Behind this door in a gallery robot's rear cover lie the fuses, and through it leaves the air that a fan blows in, so it needs at least 2,000 mm² of free opening that nothing thicker than 5 mm can enter. Measured from the centre of the cover's opening, which is 156 mm wide and 92 high, M4 threads sit at x −87, 0 and 87, 55 mm above and below; a holder with a 110 × 60 mm filter mat hangs on the inside from two M4 screws at x ±65 on the middle line, and switches nearby leave 100 mm to each side and 66 above. Foam 3 mm thick, squeezed to 2 mm by spacers, seals it against drips, and 20 are needed a year.

A flat plate does this job without folds, provided it stays flat between its screws against the foam. I take 3 mm 5052 aluminium, 192 × 128 mm. That overlaps the opening by 18 mm all round, enough for a seal with the screws inside its width, and stays clear of the switches. The middle pair of screws halves the long span to 87 mm.

The air leaves by six slots, 96 × 4 mm, at 8 mm pitch. Together they open about 2,280 mm², and at 4 mm they keep out what the brief forbids. The group measures 96 × 44 mm, so all of it lies in front of the filter mat. Two more 4.5 mm holes at ±65 mm carry the filter holder, which therefore comes off with the door.

Everything is cut in one laser run. Hands hold this piece by its edges at every fuse change, so it is tumbled to break them, then powder-coated.

The part in build123d (millimetres):

```python
"""Service door. No lead ends on it; the outlet's filter comes off with it."""

from build123d import *

PLATE = 3
DOOR = (192, 128)
DOOR_SCREWS = [(x, z) for x in (-87, 0, 87) for z in (-55, 55)]
FILTER = (110, 60, 6)
FILTER_SCREWS = (-65, 65)
CLEAR = {3: 3.4, 4: 4.5, 5: 5.5, 6: 6.6}

with BuildPart() as door:
    with BuildSketch():
        RectangleRounded(*DOOR, 6)
        with Locations(DOOR_SCREWS + [(x, 0) for x in FILTER_SCREWS]):
            Circle(CLEAR[4] / 2, mode=Mode.SUBTRACT)
        with GridLocations(0, 8, 1, 6):
            SlotOverall(FILTER[0] - 14, 4, mode=Mode.SUBTRACT)
    extrude(amount=PLATE)

result = door.part
```
